Please design the round button on the chest of a clear-bodied toy robot. It is an ornament and moves nothing, but children will pick at it, so it must stay on under a 90 N pull and have no sharp edge.

It sits on a flat pad of the polycarbonate shell, 15.3 mm across. Measured from the pad's face, a round socket in its middle goes 4 mm deep, 4.8 mm across at the mouth and 4.7 mm at its floor. The floor is 1.5 mm thick and has a 2.5 mm hole through it. The rear of the socket can be reached until the body is closed, and nothing may show from the front. Indoor use; 100,000 a year.

The pull and the clean front decide the fixing: a 2.2 × 6.5 mm thread-forming screw from behind, through the hole in the socket's floor. Cement could craze the clear shell.

The button is moulded in ABS, which takes such a screw well. Its head is 13 mm across, so a rim of the pad shows all round, and 3 mm high. The front edge is rounded by 1.6 mm, which leaves little for a fingernail. A 4.6 mm stem, 4 mm long, fills the socket and centres the head.

The 1.75 mm pilot starts at the stem's end and runs 5.6 mm deep, leaving 1.4 mm of skin in front. The screw reaches 5 mm into it, about 3 mm of that with full thread: 90 N / (π × 2.2 × 3) = 4.3 MPa of shear, which is low for ABS. The sides lean 3° and the stem 0.6° to leave the mould.

CAD program (OpenSCAD, mm):

```openscad
// Chest button.

$fn = 96;

pin_taper = 0.6;  // draft of ribs, bosses and bores
small_pilot_d = 1.75;
small_boss_d = 4.6;
button_d = 13;
button_stem = 4;
button_h = 3;
button_taper = 3;
button_fillet = 1.6;
pilot_end = 1.6;
pilot_lead = 0.25;

// Centre of the arc that rounds the top edge, tangent to the drafted side.
fillet_z = button_h - button_fillet;
fillet_x = button_d / 2 - fillet_z * tan(button_taper) - button_fillet / cos(button_taper);
fillet_steps = 24;

rotate_extrude()
    polygon([
        // pilot hole, with a lead-in chamfer
        [0, pilot_end],
        [small_pilot_d / 2 - (button_stem + pilot_end) * tan(pin_taper), pilot_end],
        [small_pilot_d / 2, -button_stem + pilot_lead],
        [small_pilot_d / 2 + pilot_lead, -button_stem],
        // stem
        [small_boss_d / 2 - button_stem * tan(pin_taper), -button_stem],
        [small_boss_d / 2, 0],
        // cap
        [button_d / 2, 0],
        for (i = [0 : fillet_steps])
            let (a = button_taper + (90 - button_taper) * i / fillet_steps)
                [fillet_x + button_fillet * cos(a), fillet_z + button_fillet * sin(a)],
        [0, button_h]
    ]);
```
